This part closes the front of a welded box boom and takes the push of the knee cylinder. Lengths run from the boom's foot pin toward the knee pin at 1,530 mm. At each pin sits a 110 mm diameter boss; the two side plates are 176 mm apart inside, and their front edges lie 55 mm in front of the pin line, and run out to 90 mm near the pins. Two 20 mm cylinder lugs, 62 mm apart inside, are welded on between 220 and 490 mm. Their eye is 151 mm in front of the pin line, and 258 kN acts there, parallel to the boom, and a fifth more before the relief valves open. Sixty a year, for a machine that shakes all day.

The cylinder pushes along the boom but well in front of it, so the lugs try to tip. With the plate's outer face 47 mm in front of the pin line, the arm is 104 mm and the moment 27 kN·m. One end of each lug then presses with about 75 kN along its middle, 47 mm inside the side plate.

If only the 135 mm of plate under that half of the lug carried this, a 20 mm plate would see about 390 MPa, over its yield of 345 MPa. The load also spreads past the lug's end. With some 40 mm more plate at work, 75,000 × 47 / (175 × 20² / 6) gives about 300 MPa, so it holds at working pressure, with only 15% in hand. At 12 mm it would be over 800 MPa. So this is a 20 mm plate, flat and laser cut, without holes. It is specified in S355, and that falls short: just before the relief valves open it sees 1.2 × 300 = 360 MPa, and yields. It must be S460, which yields at 440 MPa in this thickness.

It is 176 mm wide, to fit between the sides, and its face lies 8 mm behind their edges, and up to 43 mm behind them near the pins, which leaves a corner for the weld. It runs from 48 to 1,482 mm. There its inner edge just meets each round boss, and the outer edge leaves an open groove for weld metal.

The model, in CadQuery:

```python
"""Boom front. x runs from the foot pin; z = 0 is the outer face, 47 mm in front of the pin line, and z points into the boom."""

import cadquery as cq

BOOM_LENGTH = 1530
BOOM_HALF = 100
FRONT_SEAM = 48
BOOM_FRONT = (FRONT_SEAM, BOOM_LENGTH - FRONT_SEAM)
BOOM_PLATE = 12
BOOM_FRONT_PLATE = 20


xs = BOOM_FRONT
half_width = BOOM_HALF - BOOM_PLATE
thickness = BOOM_FRONT_PLATE

result = (
    cq.Workplane("XY")
    .moveTo(sum(xs) / 2, 0)
    .rect(xs[1] - xs[0], 2 * half_width)
    .extrude(thickness)
)
```
